Two foam hatches on a model aeroplane are held by magnets, and the pilot needs something to pull them off by.

- Each hatch has a slot on its centre line, 3.2 mm wide. It is 29.2 mm long and 1.5 mm deep, with a deeper stretch 14.2 mm long that goes 8.5 mm below the surface and starts 3 mm from the slot's front end.
- Pull: up to 33 N, straight up.
- It stands in the airstream, so it should rise gently from the front and stay under 16 mm high.
- The foam is expanded polypropylene (EPP) of 40 g/l, glued with contact cement for polypropylene over its primer. It is soft, so the pull has to be spread.
- Quantity: 6,000 a year, one pattern for both hatches.

A flat piece fills a 3.2 mm slot well, so I laser-cut it from 3 mm birch plywood, which glues readily and needs no tool.

The outline is an arc that climbs from the front to 14 mm at the rear and ends in an upright edge with a 2.5 mm corner. The bar along the arc is 3.2 mm wide. Over an opening 19 mm long, 33 N at its middle bends it by at most 33 x 19 / 4 = 157 N mm, about 31 MPa on a 3 x 3.2 mm section, which birch plywood bears. The opening is 8.6 mm high: enough to pinch through or to hook a cord in, not to pass a finger.

The pull leaves through a tab 25 mm long and 8 mm deep. Its two faces give 400 mm² of glue, so the foam sees 0.08 MPa from a pull above the tab's middle, and the foot, sunk 1.5 mm, adds some more. Chamfers of 1 mm on the tab's lower corners start it into the slot.

The tab is so long because a cord slides up the bar to the rear corner. That is 9.5 mm behind the tab's middle, and 33 x 9.5 = 314 N mm then tips the loop. With the pull itself, the tab's faces see at most about 0.26 MPa at their corners, where this foam tears at about 0.5 MPa.

A tab of 14 mm, which the slots in the brief would take, is too short. The cord would pull 15 mm behind its middle, and 33 x 15 = 495 N mm would add about 0.8 MPa at the corners of its faces; the foot's glue would relieve them, but leave little margin. The foot would also overhang that tab by 10.4 mm to the middle of the rear upright: up to 33 x 10.4 = 343 N mm, 50 MPa on its 3 x 3.7 mm section, which leaves birch plywood no margin. So the tab runs on to 28 mm from the foot's front end, and the upright stands over it.

This tab doesn't go into the slots of the brief. I ask the hatches' designer to lengthen the deeper stretch of both slots to the rear, from 14.2 to 25.2 mm. On the front hatch the whole slot must also move 10 mm forward, at the same depth, as that hatch's rear face slopes in beneath it and the longer slot would break through.

The model, in OpenSCAD:

```openscad
// Hatch loop.

$fn = 360;

PLY = 3;
LOOP_L = 29;
LOOP_H = 14;
LOOP_BAR = 3.2;
LOOP_SUNK = 1.5;
LOOP_TAB = [3, 28];  // the tab reaches under the rear upright, where a cord pulls
LOOP_TAB_DEPTH = 8;

TAB_CHAMFER = 1;
TIP_FILLET = 2.5;
WINDOW_FILLET = 0.6;

arch = (pow(LOOP_L, 2) + pow(LOOP_H, 2)) / (2 * LOOP_H) - 6;
centre = [sqrt(pow(arch, 2) - pow(arch - LOOP_H - LOOP_SUNK, 2)), LOOP_H - arch];

module round_corners(r) {
    offset(r = r) offset(delta = -r) children();
}

// The arch runs on below the base, so that only its upper tip is rounded.
module bow() {
    intersection() {
        round_corners(TIP_FILLET)
            intersection() {
                translate(centre) circle(arch);
                translate([LOOP_L - 2 * arch, centre[1] - arch - 1])
                    square([2 * arch, 2 * arch + 2]);
            }
        translate([-1, -LOOP_SUNK]) square([LOOP_L + 2, 2 * LOOP_H]);
    }
}

module tab() {
    polygon([
        [LOOP_TAB[0], 0],
        [LOOP_TAB[0], -LOOP_TAB_DEPTH + TAB_CHAMFER],
        [LOOP_TAB[0] + TAB_CHAMFER, -LOOP_TAB_DEPTH],
        [LOOP_TAB[1] - TAB_CHAMFER, -LOOP_TAB_DEPTH],
        [LOOP_TAB[1], -LOOP_TAB_DEPTH + TAB_CHAMFER],
        [LOOP_TAB[1], 0]
    ]);
}

module window() {
    round_corners(WINDOW_FILLET)
        intersection() {
            translate(centre) circle(arch - LOOP_BAR);
            translate([0, LOOP_BAR - LOOP_SUNK + 0.5])
                square([LOOP_L - LOOP_BAR, 2 * LOOP_H]);
        }
}

module loop() {
    linear_extrude(height = PLY, center = true)
        difference() {
            union() {
                bow();
                tab();
            }
            window();
        }
}

loop();
```
